- Needed: a hidden bridge across the seam between two plastic body shells, one at each flank. Similar joints in front and behind share the load.
- Datum: the lower shell's outer skin at the flank, about 1.5 mm below its top edge. The skin leans inward there by about 20° toward the top.
- Lower shell: 3 mm wall. Upper shell: 3 mm wall, its skin set 1.5 mm further in, with a gap of 1.5 mm between its edge and the lower one's.
- Both shells are held by their outsides during joining. Their inner faces stray by up to 0.8 mm.
- Load: the upper shell's 0.4 kg, shared by four joints, and knocks in cleaning.
- 200 a year; never seen, never opened again.

Because the inner faces stray, a lap pressed against them would push the seam out of line. This one is shaped to float on a 2 mm bed of gap-filling adhesive and touch neither wall: where a wall strays inward by 0.8 mm, over 1 mm of adhesive is left.

It is a curved pad, 24 mm wide and 48 mm high. The outer side copies both shells' inner faces, with a 1.5 mm step between them, so the adhesive keeps a nearly even thickness on each. The step lies 8 mm below the datum, clear of the seam itself; from there up to the lower shell's edge the bed is 1.5 mm thicker. Thickness is about 7 mm below the step and 5.5 mm above it, stiff enough for so light a load.

Printing in ABS gives the double curve and the step without a tool. The back is flat. The part is symmetrical enough to serve either flank when turned round the body's vertical axis.

The model, in CadQuery:

```python
"""Side lap, in mm.

The origin is the datum on the lower shell's outer skin; y runs up along the skin, z outward.
The lap is drawn 0.1 behind the walls. In place it lies 2 further in, on its bed of adhesive."""

import math
import cadquery as cq

HIP = ((500, 114, -100, 100, 0, 2.3, 2.3), (565, 117, -103, 103, 0, 2.3, 2.3), (620, 125, -107, 109, 0, 2.3, 2.3),
       (670, 139, -111, 117, 0, 2.3, 2.3), (720, 151, -115, 125, 0, 2.3, 2.3), (775, 157, -117, 129, 0, 2.3, 2.3),
       (825, 151, -114, 123, 0, 2.3, 2.3), (870, 135, -105, 110, 0, 2.4, 2.4), (925, 115, -92, 93, 0, 2.6, 2.6))
WALL = 3
EDGE_R = 7
GLUE_GAP = 0.1
BAND_Z, BAND_T = 505, 12
HIP_Z = (BAND_Z + BAND_T, 905)
WAIST_Z, WAIST_STEP = (680, 910), 1.5
SIDE_LAP = (24, 48, 8)
LAP_Z = 860
LAP_DEEP = 10


def polar(radius, angle):
    return radius * math.cos(math.radians(angle)), radius * math.sin(math.radians(angle))


def box(x, y, z):
    """A block between limits."""
    return cq.Workplane(origin=(x[0], y[0], z[0])).box(x[1] - x[0], y[1] - y[0], z[1] - z[0], centered=False)


def profile(rows):
    """The rows as a smooth function of u, 0 to 1 along the outline: a natural cubic spline through each column."""
    run = [0]
    for a, b in zip(rows, rows[1:]):
        run.append(run[-1] + math.hypot(b[0] - a[0], max(abs(q - p) for p, q in zip(a[1:4], b[1:4]))))
    knots = [s / run[-1] for s in run]
    steps = [b - a for a, b in zip(knots, knots[1:])]
    bends = []
    for column in zip(*rows):
        rates = [(b - a) / h for a, b, h in zip(column, column[1:], steps)]
        bend = [0.0] * len(rows)
        for _ in range(40):
            for k in range(1, len(rows) - 1):
                bend[k] = (6 * (rates[k] - rates[k - 1]) - steps[k - 1] * bend[k - 1] - steps[k] * bend[k + 1]) / (2 * (steps[k - 1] + steps[k]))
        bends.append(bend)

    def row(u):
        k = min(max(sum(knot <= u for knot in knots) - 1, 0), len(steps) - 1)
        t, h = (u - knots[k]) / steps[k], steps[k]
        return [a * (1 - t) + b * t + h * h / 6 * (m[k] * ((1 - t) ** 3 - 1 + t) + m[k + 1] * (t ** 3 - t))
                for a, b, m in zip(rows[k], rows[k + 1], bends)]
    return row


hip_row = profile(HIP)


def spot(u, turn, depth=0.0):
    """The point of the skin at u, turn degrees round from the front toward +x, and depth under its surface."""
    z, half, ahead, behind, mid, full_ahead, full_behind = hip_row(u)
    c, s = polar(1, turn)
    n, reach = (full_ahead, mid - ahead) if c > 0 else (full_behind, behind - mid)
    r = (abs(s) ** n + abs(c) ** n) ** (-1 / n)
    point = cq.Vector(half * r * s, mid - reach * r * c, z)
    return point - outward(u, turn) * depth if depth else point


def outward(u, turn):
    """The skin's normal there."""
    across = spot(u, turn + 0.5) - spot(u, turn - 0.5)
    return across.cross(spot(u + 0.001, turn) - spot(u - 0.001, turn)).normalized()


def solve(rising, value, low, high):
    """Where a rising function reaches a value."""
    for _ in range(36):
        middle = (low + high) / 2
        low, high = (middle, high) if rising(middle) < value else (low, middle)
    return middle


def level(z):
    """The u at which the skin reaches the height z."""
    return solve(lambda u: hip_row(u)[0], z, -0.1, 1.1)


def seat(turn, z):
    """The plane that touches the skin, its x level."""
    u = level(z)
    normal = outward(u, turn)
    return cq.Plane(origin=spot(u, turn), xDir=cq.Vector(0, 0, 1).cross(normal), normal=normal)


def loop(points):
    edge = cq.Edge.makeSpline(points, periodic=True, parameters=list(range(len(points) + 1)))
    return cq.Wire.assembleEdges([edge])


TURNS = [180 + 7.5 * i for i in range(48)]


def rim(z, way, inset):
    """Where a ball of the edge radius touches the skin and a flat end at z, turn by turn; way is 1 at the top and -1 at the bottom."""
    return [solve(lambda u: spot(u, turn, inset + EDGE_R).z, z - way * EDGE_R, -0.1, 1.1) for turn in TURNS]


def skin(depth, low, high, inset=0.0, count=24):
    """The skin between its rounded ends, set in by inset, as it lies depth under its surface."""
    starts, stops = rim(low, -1, inset), rim(high, 1, inset)
    loops = [[spot(a + (b - a) * k / (count - 1), turn, inset + depth) for a, b, turn in zip(starts, stops, TURNS)]
             for k in range(count)]
    return cq.Solid.makeLoft([loop(points) for points in loops]).Faces()[0]


def behind(face, block):
    """What lies of a block behind a skin."""
    return cq.Workplane(obj=block.val().split(face)).solids("<Z")


def make_lap(plane, wide, long, seam, deep=LAP_DEEP):
    """Bridges the seam of hip and waist, with a step for each. It lies on its bed, and touches neither shell."""
    hip = plane.toLocalCoords(skin(WALL + GLUE_GAP, *HIP_Z))
    waist = plane.toLocalCoords(skin(WALL + GLUE_GAP, *WAIST_Z, WAIST_STEP, 16))
    lower = behind(hip, box((-wide / 2, wide / 2), (-long / 2, -seam), (-deep, 10)))
    upper = behind(waist, box((-wide / 2, wide / 2), (-seam, long / 2), (-deep, 10)))
    return lower.union(upper)


result = make_lap(seat(90, LAP_Z), *SIDE_LAP)
```
